This plate closes the top of a robot's forearm and keeps its cord sheaths in order on their way to a moving wrist. Positions are x (across), y (back) from the forearm's centre, in mm.

- It lies in a 3 mm space between the servo racks and the shrouds above, inside covers that measure 101.2 x 71.2, with corners of 5.6.
- A spine, 10 x 52, passes through the centre. It also rises in front of the plate and behind it, 10 wide, with its inner faces at y = ±35.5.
- Two 2.9 mm screws hold it to the spine at (0, ±31). The shrouds stand in it on four 3 mm pegs, at (±24, -30) and (±43.5, 14).
- Sixteen steel sheaths, 2 mm thick, pass at x = ±10 to ±17 and ±39 to ±46, y = -3 to -20. Most of them slide whenever the wrist moves.
- Four leads pass at (±15, 12 to 15); their connectors are 6.2 x 4.
- 20 a year.

Steel sheaths rub on this plate at every wrist movement, so it is acetal, which is slippery and needs no grease. All its features go straight through, so it is laser-cut from 3 mm sheet, the thickness of the space.

The outline leaves 0.3 mm inside the covers and 0.2 where the spine rises in front and behind, and the slot 0.2 round the spine. A hole for each sheath would hold it in one place, and the sheaths must shift. So they share four windows, 12 x 26, at x = ±14.5 and ±41. These leave webs of 3.3 mm to the slot and to the plate's edge. All window corners have a radius of 3.

The leads get two windows of 9 x 10, which a connector passes, so a lead can be changed without cutting it. Screws and pegs share one hole size, 3.4 mm.

The model, in FreeCAD:

```python
"""Guide plate."""

import FreeCAD as App
import Part
from FreeCAD import Vector

SIDES = (-1, 1)
PLAY = 0.2  # between the slot and the spine, on each side
CLEAR = {2: 2.3, 2.2: 2.5, 2.9: 3.2, 3: 3.4, 4: 4.5, 5: 5.5}  # clearance holes
SPINE_HALF = 5
LEAD_WAY = (15, 22)
WINDOW_R = 3
ARM_HALF = 53
ARM_DEPTH = 38
ARM_CORNER = 8
ARM_WALL = 2.4
END_T = 3  # the plate's thickness
END_HALF, END_DEPTH, END_CORNER = ARM_HALF - ARM_WALL - 0.3, ARM_DEPTH - ARM_WALL - 0.3, ARM_CORNER - ARM_WALL
NECK_DEPTH = 26
GUIDE_SCREW_Y = 31  # guide plate to spine
SHROUD_PEGS = ((24, -30), (43.5, 14))
GUIDE_HOLES = [(s * x, y) for s in SIDES for x, y in SHROUD_PEGS] + [(0, s * GUIDE_SCREW_Y) for s in SIDES]
GUIDE_SLOT = (2 * (SPINE_HALF + PLAY), 2 * (NECK_DEPTH + PLAY))
GUIDE_WINDOWS = {"sheaths": ([(s * x, -12) for s in SIDES for x in (14.5, 41)], 12, 26), "the palm's leads": ([(s * LEAD_WAY[0], 13) for s in SIDES], 9, 10)}


def block(w, h, x=0, y=0, r=0):
    """A block of the plate's thickness, centred on x, y, with its upright edges rounded by r."""
    box = Part.makeBox(w, h, END_T, Vector(x - w / 2, y - h / 2, 0))
    if r:
        box = box.makeFillet(r, [e for e in box.Edges if e.BoundBox.ZLength > END_T / 2])
    return box


plate = block(2 * END_HALF, 2 * END_DEPTH, r=END_CORNER)
cuts = [block(*GUIDE_SLOT)]
for centres, w, h in GUIDE_WINDOWS.values():
    cuts += [block(w, h, x, y, WINDOW_R) for x, y in centres]
cuts += [Part.makeCylinder(CLEAR[3] / 2, END_T, Vector(x, y, 0)) for x, y in GUIDE_HOLES]

result = plate.cut(cuts)
Part.show(result)
```
